Inside a vacuum pump, four insulators carry a live frame of about 0.2 kg beside earthed metal. The pump may hang in any position. With 1,500 pumps a year, we need 6,000 pieces.

Positions are along the insulator's axis, from the outer end of the earthed bush.

- Two Kovar bushes with M3 threads, 5 mm across and 4.6 mm long, are fixed in the part for good. The earthed one lies from 0 to 4.6 mm, the live one from 6.8 to 11.4 mm.
- The screws must clamp metal on metal, so both bushes stand 0.2 mm proud.
- A live metal cup with a 14 mm bore surrounds the part from 3.9 mm onward. An earthed cup of 22 mm bore surrounds that. Together they keep most sputtered metal away.
- The voltage is 7.7 kV at most, across solid insulation between the bushes.
- Vacuum is 1e-11 mbar, with bakes at 350 °C.

Only a ceramic insulates at 7.7 kV and stays clean in this vacuum at 350 °C. I choose alumina, whose expansion is close to that of the Kovar bushes. The threads are in the bushes, so the ceramic needs none.

The body is a plain cylinder, 10 mm across and 11 mm long. A socket in each end, 5.1 mm wide and 4.4 mm deep, leaves the bushes 0.2 mm proud. Between the sockets stands 2.2 mm of solid alumina, which sees 7.7 / 2.2 = 3.5 kV/mm.

Current can also creep along the outside. Two grooves, each 1.5 mm wide and 1 mm deep, add 4 mm to the 11 mm path. They leave 1.45 mm of wall round the sockets. The live cup's wall stays 2 mm away from the ceramic.

The piece is pressed, grooved while green, and fired. Only the sockets are ground and metallised for brazing. The ends and the outside stay bare, because they insulate.

CAD program (OpenSCAD, mm):

```openscad
// Standoff insulator, along z and alike at both ends.
// z = 0 is its middle, 5.7 mm from the outer end of the earthed bush.

$fn = 96;

EDGE = 0.3;
BRAZE_GAP = 0.1;  // on the diameter
POST_D = 10;
POST_L = 11;
POST_GROOVE_D = 8;
POST_GROOVE_W = 1.5;
POST_GROOVE_AT = 1.5;
BUSH_D = 5;
BUSH_SEAT = 4.4;
eps = 0.01;

module barrel(d, l, edge) {
    hull() {
        cylinder(d = d, h = l - 2 * edge, center = true);
        cylinder(d = d - 2 * edge, h = l, center = true);
    }
}

module bore(d, z0, z1) {
    translate([0, 0, z0])
        cylinder(d = d, h = z1 - z0 + eps);
}

module groove() {
    rotate_extrude()
        translate([POST_D / 2, POST_L / 2 - POST_GROOVE_AT - POST_GROOVE_W / 2])
            square([POST_D - POST_GROOVE_D, POST_GROOVE_W], center = true);
}

difference() {  // the grooves lengthen the creepage path
    barrel(POST_D, POST_L, EDGE);
    for (a = [0, 180])
        rotate([a, 0, 0]) {
            bore(BUSH_D + BRAZE_GAP, POST_L / 2 - BUSH_SEAT, POST_L / 2);
            groove();
        }
}
```
